Between the rubber seal and the spring claw of an air fitting we need a ring that shuts the seal in, guides the tube and carries the claw. Heights are from the step it stands on.

- The recess is 9.3 mm across and 3.0 mm high. A sleeve closes it, with an end face that starts at 8.72 mm diameter. Leave 0.1 mm of end play.
- Below lies the seal's bore, 7.0 mm wide at its mouth. At 15 bar the seal pushes up with 34 N.
- Tube of 3.87 to 4.07 mm comes from above, sometimes askew.
- Six claw legs, 0.86 mm wide, stand on top between 7.86 and 8.22 mm across and press down with up to 30 N in all. The claw's fingertips hang down to 1.1 mm, where they sweep a 4.8 mm circle that widens upward at 27° to the axis.

Oiled air, 0 to 60 °C; 500,000 a year.

At this volume a small ring with a funnel is an injection moulding, and acetal stands oil and slides well on the tube.

The ring is 2.9 mm high, which leaves the 0.1 mm of play, and 9.1 mm across. Its hole is 4.25 mm over a 0.3 mm land. The gap round the smallest tube is then 0.19 mm a side, so the rubber stays in its bore. Above the land a funnel opens at 30° to 7.3 mm. It straightens a crooked tube, clears the swinging fingertips and leaves a flat rim 0.9 mm wide for the legs.

Seal thrust passes into the sleeve's end face over about 4.7 mm²: 34 / 4.7 = 7 MPa, which is low for acetal. The lower rim has a 0.3 mm chamfer to clear the recess corner. The gate sits on a flat cut 0.4 mm into the rim, so its stub cannot touch the recess wall. Draft is 0.6°.

The part in build123d (millimetres):

```python
"""Support ring. Closes the seal's gland, funnels the tube into it, and carries the claw's legs."""

from math import radians, tan
from build123d import *

RECESS_D, RING_Z = 9.3, 8.8  # the recess, and its step's height from the fitting's port end; the ring is drawn with the step at z = 0
SLEEVE_Z = 11.8  # the sleeve's end face, also from the port end
DRAFT, BLEND = 0.6, 0.3
END_PLAY = 0.1  # of ring and claw under the sleeve, so that the press loads neither
RING_D, RING_L = RECESS_D - 0.2, SLEEVE_Z - RING_Z - END_PLAY
RING_HOLE, RING_LAND, FUNNEL_ANGLE = 4.25, 0.3, 30
GATE_FLAT = 0.4  # depth of the flat on the rim that keeps the gate's vestige off the body's bore


def drafted(length):
    return length * tan(radians(DRAFT))


throat = RING_HOLE / 2 + drafted(RING_LAND)
with BuildPart() as ring:
    with BuildSketch(Plane.XZ):
        Polygon((RING_HOLE / 2, 0), (RING_D / 2 - drafted(RING_L), 0), (RING_D / 2, RING_L),
                (throat + (RING_L - RING_LAND) * tan(radians(FUNNEL_ANGLE)), RING_L), (throat, RING_LAND), align=None)
    revolve(axis=Axis.Z)
    chamfer(ring.faces().sort_by(Axis.Z)[0].outer_wire().edges(), BLEND)
    split(bisect_by=Plane((RING_D / 2 - GATE_FLAT, 0, RING_L), z_dir=(-1, 0, drafted(1))))  # gate flat

result = ring.part
```
